- Two racks on opposite sides of one pinion make a pair of clamp jaws move equally. This is one of them. 120 a year.
- Pinion: module 1.5, 20 teeth, 20 mm wide, 15 mm pitch radius.
- Datum: pinion axis, jaws open. The jaw's plate starts 41 mm out along the travel, and the rack hangs under it. The jaw moves 25 mm inward.
- Fixing in the plate, 19.5 mm to the side of the axis: M6 screws at 60 and 100 mm, 5 mm dowels at 48 and 88 mm. The screws reach 17 mm below the plate, the dowels 15 mm.
- Room: guide blocks begin 27 mm to the side of the axis, and a flange lies 21 mm below the plate. As the jaws close, the toothed end runs up to 21 mm under the other jaw's plate, which is level with this one and has a relief 1 mm deep and 14 mm wide for it.
- Load: 0.55 kN along the teeth when the clamp hangs on its side.

The room settles the section. From tooth tips to back there is 13.5 mm before the guide blocks, so the rack is 12 mm high and clears them by 1.5 mm. At 20 mm wide it matches the pinion and passes 1 mm above the flange.

It is sawn from bright C45 bar to 122 mm, and the teeth are then cut. Eleven gaps cover the 25 mm of travel with spare at both ends. Beyond them the bar stays whole, where the screws and dowels sit at mid-height. At the toothed end, the outermost gap leaves a stub 2.0 mm thick at its foot and 0.8 mm at its edge, which the pinion doesn't reach.

The toothed end reaches past the plate. The pinion pushes it sideways with 0.55 kN × tan 20° = 200 N, which bends the 8.6 mm left under the teeth with about 31 MPa. The 0.55 kN itself pulls 6.2 mm off the middle of that section and adds 17 MPa. That makes about 48 MPa, far below the 300 MPa or more at which C45 yields.

The dowels fix the rack's place along the travel, so the jaws stay centred even if a screw loosens. Their holes are reamed 0.03 mm under size to hold them.

The model, in build123d:

```python
"""Rack. Its pitch line lies on the x axis, and its teeth point to -y."""

import math
from build123d import *

PIN_PRESS = 0.03
MODULE = 1.5
PINION_TEETH = 20
BACKLASH = 0.1
RACK_W, RACK_H, RACK_ENDS, RACK_GAPS, RACK_SCREWS = 20, 12, (-12, 110), range(-2, 9), (60, 100)
RACK_DOWEL = 5
RACK_DOWELS = (48, 88)
PITCH_R = MODULE * PINION_TEETH / 2
RACK_Y = PITCH_R - MODULE + RACK_H / 2

half, slope = (math.pi * MODULE / 2 + BACKLASH) / 2, math.tan(math.radians(20))
with BuildPart() as rack:
    with BuildSketch():
        with Locations((RACK_ENDS[0], -MODULE)):
            Rectangle(RACK_ENDS[1] - RACK_ENDS[0], RACK_H, align=Align.MIN)
        with Locations([(k * math.pi * MODULE, 0) for k in RACK_GAPS]):
            Polygon(*[(way * (half - y * slope), y) for way, y in ((-1, -MODULE), (1, -MODULE), (1, 1.25 * MODULE), (-1, 1.25 * MODULE))],
                    align=None, mode=Mode.SUBTRACT)
    extrude(amount=-RACK_W)
    for d, xs in ((6, RACK_SCREWS), (RACK_DOWEL - PIN_PRESS, RACK_DOWELS)):
        with Locations([(x, RACK_Y - PITCH_R) for x in xs]):
            Hole(d / 2)

result = rack.part
```
